- Clamps the inner ring of a robot joint's crossed roller bearing on its steel output flange. Needed: 600 a year.
- Datum: the bearing's rear face, z = 0; z runs away from the bearing.
- Flange: an 80 mm fine thread, pitch 0.75, from z = 0 to 6.
- Bearing: inner ring from 80 to 87.9 mm across; the outer ring starts at 88.1 mm and turns against it.
- Round it: a housing bore of 91 mm, which turns with the outer ring.
- The outstretched arm tips the bearing with about 150 N m, in both directions as it swings.
- It must not loosen over years of reversing. It is tightened on the bench, from the rear, before the housing goes on.
- Gear grease all round; 0 to 45 °C.

There are only 5.5 mm between the thread and the turning housing. The nut is therefore a thin ring, 89 mm outside with a 4.5 mm wall, which leaves 1 mm all round. In that section I want steel: 42CrMo4, turned, with the thread and the clamping face cut in one setting so that they are square.

The load is modest. 150 N m tip the 83 mm contact circle, and its hardest-pressed side bears as much as under an even load of 4 x 150 / 0.083 = 7.2 kN. About seven full turns of thread in a height of 6 mm take that easily. The clamping force must stay above it, or the face would lift at each swing: the nut is tightened to 130 N m, which at a friction of 0.15 gives about 10 kN.

The ring is wider than the inner race, so its face bears only from 80 to 86 mm and is cut back 0.5 mm outside that. Otherwise it would rub on the outer race. Four notches, 5 mm wide and 1.2 deep, take a spanner from the rear. Two radial M3 set screws, 4 mm long, lock the thread, and the housing's bore is too near for them ever to come out. They could still back off by 1.5 mm, lose their grip and scrape the housing, so they go in with thread lock, on threads free of grease.

The model, in build123d:

```python
"""Race nut L. The bearing's rear face, the brief's z = 0, lies at z = 12 here."""

import math
from dataclasses import dataclass
from build123d import *

PITCH = {2: 0.4, 2.5: 0.45, 3: 0.5, 4: 0.7, 5: 0.8, 6: 1, 8: 1.25}
LEAD_IN = 0.4
BOSS_Z = 2
RACE_Z = 4
RACE_WIDTH = 8
RACE_SECTION = 8
NUT_THICK = 6
NUT_WALL = 4.5
SEAT_Z = 15
SHAFT_FLANGE = 4
SEAL_WIDTH = 4
LIP = 1.5
END_TURNS = 4.5
SHIELD_SPIGOT = 3.5
SPRING_ROOM = 1
BRAKE_THICK = 13
POST_HEIGHT = 11
POST_CIRCLE = 56
OUTPUT_RING = (34.5, 3)
SHIM = (3, 6, 0.5)
READ_HEAD = 1
READ_GAP = 0.4
RING_LIP = 0.6
BOARD_HEIGHT = SHIM[2] + POST_HEIGHT
OUTPUT_RING_Z = BOARD_HEIGHT - READ_HEAD - READ_GAP - OUTPUT_RING[1]
NUT_NOTCH = (5, 1.2)
NUT_SCREW_ANGLES = (45, 225)
TUBE_SECTION = 3
COLLAR_WALL = 6.5


@dataclass(frozen=True)
class Drive:
    """One size of drive board, and where its plugs stand."""
    name: str
    outside: float
    pairs: int  # of contacts and wires in the trunk, 5 A each
    through: tuple  # the trunk through this joint's centre tube
    onward: tuple  # the trunk through the housing's stub
    outlet: tuple  # fused, for the thinner trunk beyond
    through_bus: tuple = (-5, 13.7)
    onward_bus: tuple = (5, 13.7)
    motor: tuple = (0, -26.7)
    brake: tuple = (-25.5, 10)
    sensor: tuple = (13, 11)


ARM_DRIVE = Drive("Arm drive board", 78, 4, through=(12, 26.5), onward=(-12, 26.5), outlet=(26.5, 15.5))


@dataclass(frozen=True)
class Joint:
    """One size of joint; diameters unless the name says otherwise."""
    size: str
    gear: int  # strain-wave size
    rated: int  # N m: the motor's, through the gear at 78%
    peak: int  # N m: the controller's limit
    nose: float
    flange: float
    mount_circle: float
    mount_screw: int
    pilot: float
    race: float  # bore of the crossed roller bearing
    spigot: float
    band: float
    ring_screws: int
    rim_circle: float
    rim_bore: float
    rim_screw: int
    spoke: float  # width of a measuring spoke
    beam: float  # and of a solid one
    sleeve_bore: float
    cup: float
    gear_length: float
    boss: float
    boss_circle: float
    boss_screw: int
    spline: float
    spline_circle: float
    spline_width: float
    spline_screw: tuple
    spline_screws: int
    cam: float  # bore of the wave generator's flexible bearing; screw heads and the shaft's flange stay inside it
    cam_circle: float
    cam_screw: float
    tube: float
    tube_bore: float
    tube_seal: float  # its outside
    shaft: float
    ball_bearing: tuple  # name, outside, width
    seal: tuple  # bore, outside
    stator: float
    air_gap: float
    stack: float
    brake: float
    amps: float  # in the motor, at rated torque
    drive: Drive
    ratio: int = 100
    boss_z: float = BOSS_Z
    seat_z: float = SEAT_Z  # where it bears on its casting
    dish: float = 0  # of the wave generator's plug, which the shaft's seal and front bearing reach into
    nest: float = 0  # of the stator's end turns in the end shield
    kin: "Joint" = None  # the size whose pieces it takes where it has none of its own

    collar = property(lambda j: j.spigot + 2 * COLLAR_WALL)
    sensor = property(lambda j: j.spigot - 12)
    race_outside = property(lambda j: j.race + 2 * RACE_SECTION)
    race_shoulder = property(lambda j: j.race + 11)
    can = property(lambda j: j.stator + 14)
    shield_circle = property(lambda j: j.stator + 7)
    cam_flange = property(lambda j: j.cam_circle + 2 * j.cam_screw)
    tube_seat = property(lambda j: j.tube + 2 * TUBE_SECTION)  # outside of the centre tube's bearing
    cam_pilot = property(lambda j: j.tube_seal + 2 * LIP)
    brake_pilot = property(lambda j: j.ball_bearing[1] - 5)
    hub_neck = property(lambda j: max(j.shaft, j.tube_seat) + 4)
    lead_radius = property(lambda j: min(j.stator / 2 - 4, 32))
    disc = property(lambda j: min(2 * j.lead_radius - 9, POST_CIRCLE - 5))
    boss_screw_length = property(lambda j: max(2 * j.boss_screw, 12))
    on_ledge = property(lambda j: j.seat_z > SEAT_Z)
    gear_z = property(lambda j: j.boss_z + j.gear_length)
    cam_z = property(lambda j: j.gear_z - j.dish)
    seal_z = property(lambda j: j.cam_z + SHAFT_FLANGE + 1)
    ball_z = property(lambda j: j.seal_z + SEAL_WIDTH + LIP)
    motor_z = property(lambda j: j.ball_z + j.ball_bearing[2])
    stack_z = property(lambda j: j.motor_z + 1 + END_TURNS)
    shield_z = property(lambda j: j.stack_z + j.stack + END_TURNS + 1 - j.nest + SHIELD_SPIGOT)
    rear_ball_z = property(lambda j: j.shield_z - SHIELD_SPIGOT)
    spring_z = property(lambda j: j.rear_ball_z + j.ball_bearing[2])
    brake_z = property(lambda j: j.spring_z + SPRING_ROOM + LIP)
    encoder_z = property(lambda j: j.brake_z + BRAKE_THICK)
    tube_end = property(lambda j: j.encoder_z + OUTPUT_RING_Z + OUTPUT_RING[1] - RING_LIP)
    board_z = property(lambda j: j.encoder_z + BOARD_HEIGHT)


LARGE = Joint("L", gear=25, rated=140, peak=160, nose=119, flange=114.5, mount_circle=105, mount_screw=4, pilot=97, race=80, spigot=96, band=115, ring_screws=20,
              rim_circle=75, rim_bore=66, rim_screw=4, spoke=12, beam=6, sleeve_bore=69, cup=64, gear_length=34, boss=40, boss_circle=30, boss_screw=6,
              spline=85, spline_circle=75, spline_width=10, spline_screw=(4, 16), spline_screws=16, cam=45.2, cam_circle=36, cam_screw=3,
              tube=18, tube_bore=15, tube_seal=24, shaft=25, ball_bearing=("6805", 37, 7), seal=(30, 37), stator=76, air_gap=48, stack=23, brake=74, amps=9, drive=ARM_DRIVE)


@dataclass(frozen=True)
class Holes:
    """Like holes. Each place has its origin at the mouth and z out of the piece; a tapped hole has its thread's depth."""
    places: list
    d: float
    depth: float
    tapped: bool = False
    blind: bool = False
    reamed: bool = False
    counterbore: tuple = None
    countersink: float = 0
    fine: float = 0

    pitch = property(lambda h: h.fine or PITCH[h.d])
    drill = property(lambda h: round(h.d - h.pitch, 2) if h.tapped else round(h.d - 0.2, 1) if h.reamed else h.d)
    drill_depth = property(lambda h: h.depth + (3 * h.pitch if h.tapped else 0.6) * h.blind)


def radial(radius, angles, z):
    return [Rot(0, 0, a) * Pos(radius, 0, z) * Rot(0, 90, 0) for a in angles]


def chamfered(outline):
    """An outline's corners; a third number is a chamfer of that size."""
    points = []
    for before, corner, after in zip([outline[-1], *outline], outline, [*outline[1:], outline[0]]):
        if len(corner) == 2:
            points.append(tuple(corner))
            continue
        for other in (before, after):
            share = corner[2] / math.dist(corner[:2], other[:2])
            points.append(tuple(c + share * (o - c) for c, o in zip(corner[:2], other[:2])))
    return points


def section(outline, plane=Plane.XZ):
    """The sketch of an outline; for a turned piece, of (radius, z) corners."""
    with BuildSketch(plane) as sketch:
        with BuildLine():
            Polyline(*chamfered(outline), close=True)
        make_face()
    return sketch.sketch


def drill(*groups):
    """Cuts holes in the part that is being built."""
    for holes in groups:
        r, mouth = holes.d / 2, 0.6
        if holes.counterbore:
            outline = [(holes.counterbore[0] / 2, mouth), (holes.counterbore[0] / 2, -holes.counterbore[1]), (r, -holes.counterbore[1])]
        elif holes.countersink:
            outline = [(holes.countersink / 2, mouth), (holes.countersink / 2, 0), (r, r - holes.countersink / 2)]
        else:
            outline = [(r, mouth)]
        outline.append((r, -holes.depth))
        if holes.blind:
            outline += [(holes.drill / 2, -holes.depth), (holes.drill / 2, -holes.drill_depth), (0, -holes.drill_depth - 0.3 * holes.drill)]
        else:
            outline.append((0, -holes.depth))
        cutter = revolve(section([(0, mouth), *outline]), Axis.Z, mode=Mode.PRIVATE)
        with Locations(*holes.places):
            add(cutter, mode=Mode.SUBTRACT)


def race_nut_outline(j):
    r, z = j.race / 2, RACE_Z + RACE_WIDTH
    return [(r, z), (r + 3, z), (r + 3, z + 0.5), (r + NUT_WALL, z + 0.5), (r + NUT_WALL, z + NUT_THICK, LEAD_IN), (r, z + NUT_THICK)]


def race_nut_holes(j):
    """Two set screws lock the nut on its thread; the housing's bore is too near for them to come out."""
    return Holes(radial(j.race / 2 + NUT_WALL, NUT_SCREW_ANGLES, RACE_Z + RACE_WIDTH + 3.2), 3, NUT_WALL + 0.2, tapped=True)


j = LARGE

with BuildPart() as nut:
    revolve(section(race_nut_outline(j)), Axis.Z)
    with BuildSketch(Plane.XY.offset(RACE_Z + RACE_WIDTH + NUT_THICK)):  # four notches for the spanner
        with PolarLocations(j.race / 2, 4):
            Rectangle(10, NUT_NOTCH[0])
    extrude(amount=-NUT_NOTCH[1], mode=Mode.SUBTRACT)
    drill(race_nut_holes(j))

result = nut.part
```
